A folding radar panel of 291 kg hangs on two hinges, one above the other, about 2 m apart. At each hinge a 20 mm shaft passes through two ball bearings in the fixed bracket and then into the moving bracket above it. The upper bearing's inner ring is 28.6 mm across at its shoulder and turns with the shaft. Between that ring and the moving bracket is a gap of 2 mm, which varies with the welded frames. The piece that fills it must let both hinges share the weight; if they do not, one takes nearly 3 kN in the hall. At launch the panel weighs six times as much, half of it held elsewhere, and one hinge could take 8.6 kN. Four are needed a year.

The two gaps will never match as built, so the piece has to be adjustable at assembly. I make it a plain washer, laser-cut from 2 mm stainless 304 sheet and lapped on a flat plate until both hinges bear. Steel laps evenly and does not corrode if left bare.

The outside is 28 mm, just inside the inner ring's 28.6 mm shoulder. It therefore presses only on the ring that turns with it, and nothing rubs. The 20.3 mm bore slips over the shaft with 0.15 mm all round.

Its face has 292 mm². If one hinge took the whole 8.6 kN at launch, the pressure would be 8,600 / 292 = 29 MPa, far below what the steel bears.

A stack of thin foils would also adjust, but it can settle under load and let the panel drop.

CAD program (CadQuery, mm):

```python
"""Hinge shim. Lapped at assembly, so that both hinges of a line bear."""

import cadquery as cq

LUG_GAP = 2
SHAFT_D = 20


def annulus(outer, inner, thickness):
    return cq.Workplane("XY").circle(outer).circle(inner).extrude(thickness)


result = annulus(14, SHAFT_D / 2 + 0.15, LUG_GAP)
```
